We need the beam of a small belt-driven axis, 300 a year, for dry indoor use. Heights are from its underside and sideways sizes from its middle plane.

- Four wheels roll along it, two a side, with upright axes 20 mm out and mid-height at 30. Their rims are 23.9 mm across with a 5.42 mm flat tread and 45° flanks. The worst wheel carries 33 N vertically.
- The carriage is 88 mm long and travels 332 mm. Its plate passes at 42.5.
- A plate covers up to 40 mm of one side at each end, from height 10 upward, held by M5 screws at height 30. One plate must slide 3 mm lengthwise for adjustment.
- A toothed belt sweeps 6 mm of width on the middle plane. Its upper run dips to 38 at one end, and its return run lies between 18.6 and 22.
- Customers bolt the beam down with M5 screws at any place along it.

The length follows from the parts on it: 332 + 88 + 2 × 40 = 500 mm. Everything else is constant along that length, so a stock 20 x 40 V-slot extrusion in 6063-T6, sawn and anodised, does the whole job without machining.

Standing on edge, it has side slots at heights 10 and 30. The slot's 90° V is 9.2 mm wide at the face. The wheel reaches 1.95 mm in, where the V's flanks would be 5.3 mm apart, so a 5.42 mm tread seats with 0.06 mm of preload. The same slots take M5 tee nuts, which let the end plate slide. The lower and bottom slots are left for the customer. The end plates half cover the lower slot on their side, up to 40 mm at each end; the bottom slot and the other lower one are free over the full length.

The top slot's throat is 6.2 mm, which passes the belt's 6 mm sweep. The return run goes through the central cavity, 12.2 mm high at its middle, with about 4 mm free above and below. Two 4.2 mm cores can be tapped M5.

The part in FreeCAD (millimetres):

```python
"""Rail, lengthwise along x. Origin: the middle of its length and section, 20 above the underside."""

import math
import FreeCAD as App
import Part
from FreeCAD import Vector

RAIL_LENGTH = 500
RAIL_WIDTH = 20
RAIL_HEIGHT = 40
RAIL_CORNER = 1.5
SLOT_MOUTH = 9.2
SLOT_THROAT = 6.2
SLOT_LIP = 1.8
SLOT_CHAMBER = 11
SLOT_DEPTH = 6.1
SLOT_FILLET = 0.4
RAIL_RIB = 1.5
CORE_HOLE = 4.2  # tapping size for M5
RAIL_END = RAIL_LENGTH / 2
RAIL_FACE = RAIL_WIDTH / 2


def both_sides(half):
    """A polygon's corners from those of its right half."""
    return [*half, *[(-x, y) for x, y in reversed(half)]]


def prism(corners):
    """A polygon in the rail's section, extruded over the rail's length."""
    points = [Vector(-RAIL_END, x, y) for x, y in corners]
    return Part.Face(Part.makePolygon(points + points[:1])).extrude(Vector(RAIL_LENGTH, 0, 0))


def long_edges(shape):
    return [e for e in shape.Edges if e.BoundBox.XLength > RAIL_LENGTH / 2]


rib = RAIL_RIB / math.sqrt(2)
floor, lip = RAIL_FACE - SLOT_DEPTH, RAIL_FACE - SLOT_LIP
vee = (SLOT_MOUTH - SLOT_THROAT) / 2
slot = prism(both_sides([(floor - rib, floor), (SLOT_CHAMBER / 2, SLOT_CHAMBER / 2 + rib), (SLOT_CHAMBER / 2, lip), (SLOT_THROAT / 2, lip),
                         (SLOT_THROAT / 2, RAIL_FACE - vee), (SLOT_MOUTH / 2 + 1, RAIL_FACE + 1)]))
slot = slot.makeFillet(SLOT_FILLET, [e for e in long_edges(slot) if e.CenterOfMass.z < lip + 0.1
                                     and abs(abs(e.CenterOfMass.y) - SLOT_THROAT / 2) > 0.01])

web = RAIL_FACE - SLOT_CHAMBER / 2 - SLOT_LIP
upper = [(lip, web), (RAIL_FACE - web - rib, web), (floor - rib, SLOT_DEPTH)]
cavity = prism(both_sides([*[(x, -y) for x, y in reversed(upper)], *upper]))
cavity = cavity.makeFillet(SLOT_FILLET, long_edges(cavity))

rail = Part.makeBox(RAIL_LENGTH, RAIL_WIDTH, RAIL_HEIGHT, Vector(-RAIL_END, -RAIL_WIDTH / 2, -RAIL_HEIGHT / 2))
rail = rail.makeFillet(RAIL_CORNER, long_edges(rail))
cuts = []
for way in (1, -1):
    cuts.append(Part.makeCylinder(CORE_HOLE / 2, RAIL_LENGTH, Vector(-RAIL_END, 0, way * RAIL_FACE), Vector(1, 0, 0)))
    for angle in (90, -90, 90 - 90 * way):
        cuts.append(slot.rotated(Vector(0, 0, 0), Vector(1, 0, 0), angle).translated(Vector(0, 0, way * RAIL_FACE)))
cuts.append(cavity)  # the belt returns through it

result = rail.cut(cuts)
Part.show(result)
```
